Two blocks on the back of a finger, each 6 mm long and 14 mm apart from middle to middle, need a stretchable connection that lets the joint between them bend to 95°. Measured from the first block's middle, the pockets lie at 0 to 2 mm and 12 to 14 mm, are 8.2 mm wide and 2 mm high, and open toward each other through mouths 3.2 mm wide. The joint's axis is 11 mm below the connection, which must therefore lengthen by 18 mm and pull no more than 3 N; a 1.5 mm rubber cord passes down close against a block's face, 8 mm either side of the middle. There is room for 28 mm of width, skin lies just below, and 400 are used a year.

The gap between the blocks is only 8 mm, yet the link must grow by 18 mm. Stretching solid rubber that far would resist the finger, so one wide open hexagon does it by unfolding.

The cell is 25 mm wide, 8.4 mm long and has 1.2 mm walls. Along the walls' middle it measures 7 mm at rest and 26.5 mm when straight, so it opens by about 19 mm. That is little more than the need, and the estimated 1.7 N at full bend is to be tested.

The long walls slope away from the blocks. At 8 mm from the middle this leaves about 1.5 mm beside the block's face, where the rubber cord goes down.

Both ends have heads 8 mm wide on 3 mm necks that drop into the pockets. The link is symmetrical, so it can't be fitted the wrong way round. It is laser cut from 2 mm silicone sheet, with 0.4 mm radii in the cell's corners against tearing.

The model, in CadQuery:

```python
"""Finger link."""

import cadquery as cq

FIT = 0.2  # play between printed pieces
FINGER_PITCH = 14
SHEET = 2
NECK_W = 3
HEAD_W = 8
HEAD_L = 2
NOTCH_R = 0.4
CELL_WALL = 1.2
FINGER_CELL = (25, 8.4, 3.2)


def chain(start, end, cells, cell, heads, wall=CELL_WALL):
    """An elastic link along y: open hexagons point to point, ending in heads for blocks. No inside corner is sharp."""
    width, length, side = cell
    hexagon = [(0, -length / 2), (width / 2, -side / 2), (width / 2, side / 2), (0, length / 2), (-width / 2, side / 2), (-width / 2, -side / 2)]
    body = cq.Workplane("XY").polyline(hexagon).close().extrude(SHEET)
    opening = (
        cq.Workplane("XY")
        .polyline(hexagon)
        .close()
        .offset2D(-wall, "intersection")
        .extrude(SHEET)
        .edges("|Z")
        .fillet(NOTCH_R)
    )

    link = (
        cq.Workplane("XY")
        .center(0, (start + end) / 2)
        .rect(NECK_W, abs(end - start))
        .extrude(SHEET)
    )
    for y in heads:
        link = link.union(cq.Workplane("XY").center(0, y).rect(HEAD_W, HEAD_L - FIT / 2).extrude(SHEET))
    for y in cells:
        link = link.union(body.translate((0, y, 0)))

    # the corners where the neck meets heads and hexagons
    link = (
        link.edges("|Z")
        .edges(cq.selectors.BoxSelector((-NECK_W, start, -SHEET), (NECK_W, end, 2 * SHEET)))
        .fillet(NOTCH_R)
    )
    for y in cells:
        link = link.cut(opening.translate((0, y, 0)))
    return link


HEAD_Y = HEAD_L / 2 + FIT / 4
pitch = FINGER_PITCH
cell = FINGER_CELL

result = chain(HEAD_Y, pitch - HEAD_Y, [pitch / 2], cell, heads=[HEAD_Y, pitch - HEAD_Y])
```
